This part holds a cooling fan on the tail of a router spindle's shaft and, through the fan's hub, clamps the inner rings of the rear bearings. From the hub's rear face, which is 14 mm inside and 21 mm outside, the shaft's left-hand M12 x 1 thread reaches 7.5 mm back, and the fan's blades stand 8.5 mm back around a clear space 26 mm across, through which a tool must come from behind and some of the cooling air flows. The bearing preload pulls on it with 180 N, it turns at 24,000 rpm, clockwise seen from behind, with many starts a day in dusty air, and 5,000 are made a year.

A nut at the end of a fast shaft must not work loose or bend the shaft. At each start it lags behind, and with this direction of rotation the left-hand thread turns that into tightening; threadlocker holds it when the spindle brakes.

180 N is little for an M12 thread, so squareness matters more than strength. The nut is turned from C45 with its thread and clamping face cut in one chucking; a tilted face would press the hub and the bearing rings askew. It is blackened against rust.

The blades leave no room for a spanner from the side, so the rear 4 mm is a 17 mm hexagon for a socket. It leaves 2.5 mm of wall over the thread. The front 3 mm stays round at 20 mm, which covers most of the hub's face around its 14 mm bore and leaves 3 mm to the blades for air. At 7 mm long, the nut ends 0.5 mm short of the shaft's end, so nearly all of its thread is used.

The model, in build123d:

```python
"""Rear nut."""

from build123d import *

SLEEVE_D = 20
REAR_THREAD = 12
REAR_NUT_L, REAR_NUT_AF, REAR_FLATS_L = 7, 17, 4
REAR_NUT_OUT = [(0, SLEEVE_D - 0.6), (0.3, SLEEVE_D), (REAR_NUT_L, SLEEVE_D)]


def section(outside, inside):
    """Half section of a turned piece."""
    return Face(Wire.make_polygon([(x, d / 2) for x, d in dict.fromkeys([*outside, *inside[::-1]])]))


def plain(d, start, end):
    return [(start, d), (end, d)]


def across(x):
    return Plane.YZ.offset(x)


with BuildPart() as nut:
    revolve(section(REAR_NUT_OUT, plain(REAR_THREAD, 0, REAR_NUT_L)), Axis.X)
    with BuildSketch(across(REAR_NUT_L)):
        Circle(SLEEVE_D)
        RegularPolygon(REAR_NUT_AF / 2, 6, major_radius=False, mode=Mode.SUBTRACT)
    extrude(amount=-REAR_FLATS_L, mode=Mode.SUBTRACT)

result = nut.part
```
